This is the main body of a microscope objective (2,000 a year). It screws into a nosepiece (26 mm x 36 threads per inch, 55 degrees, 4.5 mm long at most) under up to 500 N mm, and passes most of a parallel ring of light, 20 to 24 mm across, round a central lens barrel. Heights run from the rear end, with the nosepiece face at 4.5. The barrel enters from the rear: flange 20.3 across, with a shim ending at 2.2; register 19.09 to 4.3; thread 19 x 0.5 from 5.6 to 8.5; then 18 across, with six 1.5 holes at 18.3, three of which pins must reach at any barrel angle. In front sit a mirror (flange 27.42, from 29.7 to 31.2; spigot 26.2, back to 28.2), its clamp ring (thread 28 x 0.5, 31.2 to 34), and an outer sleeve (thread 30 x 0.5, 6.8 to 12; bore 29.5; stop at 34.2).

The barrel must stand true to the nosepiece while light passes round it, so I turn the body from brass C360, with mounting thread, shoulder, register and shim seat in one chucking.

- **Mount:** the thread is cut to 25.9 for play, with a 24.9 relief before the 28.5 shoulder.
- **Hub:** a 19.1 register leaves 0.01 of play. Three milled slots, 20.5 to 23.5 across, pass the light and leave 1.2 spokes. The walls inside and outside them are at least 0.7. At the relief, 500 N mm gives a shear stress of 500 / (2π x 12.1² x 0.7) = 0.8 MPa.
- **Front:** the 26.4 channel clears the mirror's spigot. Its 27.5 seat is 1.2 deep, so the 1.5 flange stands proud and gets clamped.
- **Pin access:** three windows, 2 high, are each 67 degrees wide inside. The barrel's holes are 60 degrees apart, so every window always shows one.

Blackening, with the threads and fits masked, kills stray light.

The part in CadQuery (millimetres):

```python
"""Body."""

import math
import cadquery as cq

MOUNT_SIZE = 26
MOUNT_PLAY = 0.1
MOUNT_L = 4.5
MOUNT_LEAD = 0.5
MOUNT_D = MOUNT_SIZE - MOUNT_PLAY
MOUNT_RELIEF_D, MOUNT_RELIEF_W = 24.9, 1.5
LEAD = 0.35
EDGE = 0.15
SLEEVE_THREAD = 30
RING_THREAD = 28
BARREL_THREAD = 19
SHOULDER_D = 28.5
BODY_D, BODY_L, BODY_THREAD_Z = 29.4, 34.2, (7.3, 11.5)
HUB_D, SEAT_Z, HUB_THREAD_Z, REGISTER_D = 20.5, 2.2, (4.7, 8), 19.1  # the barrel goes in from the rear
SPOKES, SPOKE_W, SLOT_W = 3, 1.2, 1.5
INLET_D = HUB_D + 2 * SLOT_W
SLOT_R = (HUB_D + SLOT_W) / 2
SLOT_ANGLE = 360 / SPOKES - math.degrees((SPOKE_W + SLOT_W) / SLOT_R)
CHANNEL_D, MIRROR_SEAT_D, MIRROR_SEAT_Z, RING_THREAD_L = 26.4, 27.5, 29.7, 3.3
WINDOWS, WINDOW_R, WINDOW_W, CENTRING_Z = 3, 11, 2, 18.3
SLEEVE_D = 32
BODY_OUT = [(MOUNT_D, 0, MOUNT_LEAD), (MOUNT_D, MOUNT_L), (SHOULDER_D, MOUNT_L, EDGE), (SHOULDER_D, BODY_THREAD_Z[0]),
            (SLEEVE_THREAD, BODY_THREAD_Z[0], LEAD), (SLEEVE_THREAD, BODY_THREAD_Z[1] - LEAD), (BODY_D, BODY_THREAD_Z[1]),
            (BODY_D, BODY_L, EDGE)]
HUB_IN = [(INLET_D, 0, EDGE), (INLET_D, SEAT_Z), (REGISTER_D, SEAT_Z, EDGE), (REGISTER_D, HUB_THREAD_Z[0]),
          (BARREL_THREAD, HUB_THREAD_Z[0]), (BARREL_THREAD, HUB_THREAD_Z[1])]
CHANNEL_IN = [(CHANNEL_D, HUB_THREAD_Z[1]), (CHANNEL_D, MIRROR_SEAT_Z), (MIRROR_SEAT_D, MIRROR_SEAT_Z),
              (MIRROR_SEAT_D, BODY_L - RING_THREAD_L), (RING_THREAD, BODY_L - RING_THREAD_L), (RING_THREAD, BODY_L)]


def chamfered(points):
    """An outline as (radius, z), each chamfered corner replaced by its two ends."""
    corners = [cq.Vector(p[0] / 2, p[1]) for p in points]
    result = []
    for i, (point, corner) in enumerate(zip(points, corners)):
        beside = corners[i - 1], corners[(i + 1) % len(corners)]
        result += [corner + (other - corner).normalized() * point[2] for other in beside] if point[2:] else [corner]
    return [(v.x, v.y) for v in result]


def half_section(outside, inside):
    return cq.Workplane("XZ").polyline(chamfered(outside + inside[::-1])).close()


def groove(d, z, width):
    """The section of an outside groove with its floor at diameter d."""
    return half_section([(SLEEVE_D + 1, z), (SLEEVE_D + 1, z + width)], [(d, z), (d, z + width)])


body = half_section(BODY_OUT, HUB_IN + CHANNEL_IN).revolve(360, (0, 0, 0), (0, 1, 0))
body = body.cut(groove(MOUNT_RELIEF_D, MOUNT_L - MOUNT_RELIEF_W, MOUNT_RELIEF_W).revolve(360, (0, 0, 0), (0, 1, 0)))

# darkfield inlets between the spokes
slots = []
for i in range(SPOKES):
    start = i * 360 / SPOKES
    arc = cq.Edge.makeCircle(SLOT_R, angle1=start, angle2=start + SLOT_ANGLE)
    slots += cq.Wire.assembleEdges([arc]).offset2D(SLOT_W / 2)
inlets = cq.Workplane("XY").newObject(slots).toPending().extrude(HUB_THREAD_Z[1])
body = body.cut(inlets)

# windows for the centring pins, under the sleeve
windows = (
    cq.Workplane("XY", origin=(0, 0, CENTRING_Z))
    .polarArray(WINDOW_R + BODY_D / 4, 0, 360, WINDOWS)
    .rect(BODY_D / 2, BODY_D)
    .extrude(WINDOW_W / 2, both=True)
)
body = body.cut(windows)

result = body
```
